Ten of these a year close the long sides of a 305 mm long box on an indoor robot cart, and carry the edge of a lid that bears a 10 N potted plant. The wall starts level with the floor's underside and reaches the lid's underside 55 mm above. A 3 mm front wall meets its inner face, and a 3 mm rear wall, as wide as the box, is cut back 3 mm at each end above 27.5 mm height to let the side wall through. Outside it a 90 mm wheel turns on an axle 82 mm behind the box's middle and 23 mm below the wall's lower edge, its inner face 10 mm clear of the wall.

The load is small, so the wall's work is to keep the box square and the lid level. Laser-cut 3 mm MDF does that, left bare because every joint is glued.

The upper half runs the full 305 mm and the lower half stops 3 mm short at the rear. This makes a half lap with the rear wall, which keeps the side wall from sliding down and gives the corner glue area.

An arch of 53 mm radius, centred 100 mm behind the middle and 25 mm below the edge, rises 28 mm and leaves 27 mm of wall above it. Behind it only 2.8 mm of board remains at the lower edge. That horn is fragile until it is glued against the rear wall.

There are no holes and no finished face, so one outline serves both sides of the cart.

The part in build123d (millimetres):

```python
"""Side wall."""

from build123d import *

BOX_L = 305
BOARD_T = 3
SKIRT_Z, DECK_Z = 68, 126  # lower edge of the walls, top of the deck
WALL_TOP = DECK_Z - BOARD_T
WALL_H = WALL_TOP - SKIRT_Z
INSIDE_X = BOX_L / 2 - BOARD_T
LAP_H = WALL_H / 2  # at the rear corners each side wall laps over the rear wall's upper half
ARCH_X, ARCH_Z, ARCH_R = 100, 43, 53

with BuildPart() as wall:
    with BuildSketch():
        with Locations((-BOARD_T / 2, WALL_H / 2)):
            Rectangle(BOX_L - BOARD_T, WALL_H)
        with Locations((INSIDE_X, LAP_H)):
            Rectangle(BOARD_T, WALL_H - LAP_H, align=(Align.MIN, Align.MIN))
        with Locations((ARCH_X, ARCH_Z - SKIRT_Z)):
            Circle(ARCH_R, mode=Mode.SUBTRACT)
    extrude(amount=BOARD_T)

result = wall.part
```
